Corner plate for a welded sprayer mast, one on each side, 2,400 a year. It stiffens the leg where it bends and ties three members together. Widths are from the mast's midplane, heights along the leg.

- Leg: inner face 181 mm out up to height 358, then leaning inward at 36°. The bend's inside radius is 36 mm.
- Bridge: a level plate between the legs, underside at 447, where the leg's face is 116.4 mm out.
- Cross tube: 32 mm square, centred at 269. Its rear face is level with the leg's front edge and with this plate's front face.
- The leg's top is pulled forward with 3.4 kN, 155 mm inboard of its foot, which twists the leg with 0.53 kN m.
- All joints are welded; outdoors.

The plate has to touch leg, bridge and tube at once, so its outline follows them: up the leg's inner face, round the knee and under the bridge. I cut it by laser from 6 mm S355, flat, with no bends or holes.

It runs from height 234 to 447. The lower end is 19 mm below the tube, so the weld to the leg carries on past the joint. Both ends are 35 mm wide, and the free edge between them is straight.

A sharp corner would foul the bend's 36 mm radius. I cut it off in a straight line from 346 to 370, which leaves a gap of no more than about 2 mm for the weld to fill. How much of the twist the plate takes, and how much the bridge, has to come from a pull test on a welded mast.

CAD program (CadQuery, mm):

```python
"""Gusset. Stiffens a leg's knee, and ties the bridge to the cross tube"""

import math
import cadquery as cq

SHEET = 4
WEB_X = 197
LEG_T = 12
KNEE = 360
SLANT = 36
TUBE_AT = 269
BRIDGE_AT = 450
LEG_X = WEB_X - SHEET - LEG_T
GUSSET_T, GUSSET_END = 6, 35
BRIDGE_T = 6


def leg_inside(z):
    """Half the room between the slanted legs at z."""
    return LEG_X - (z - KNEE + LEG_T / 2 * math.tan(math.radians(SLANT / 2))) * math.tan(math.radians(SLANT))


low, high = TUBE_AT - 35, BRIDGE_AT - BRIDGE_T / 2
gusset = (
    cq.Workplane("XZ")
    .polyline([
        (LEG_X, low),
        (LEG_X, KNEE - 14),
        (leg_inside(KNEE + 10), KNEE + 10),
        (leg_inside(high), high),
        (leg_inside(high) - GUSSET_END, high),
        (LEG_X - GUSSET_END, low),
    ])
    .close()
    .extrude(GUSSET_T / 2, both=True)
)

result = gusset
```
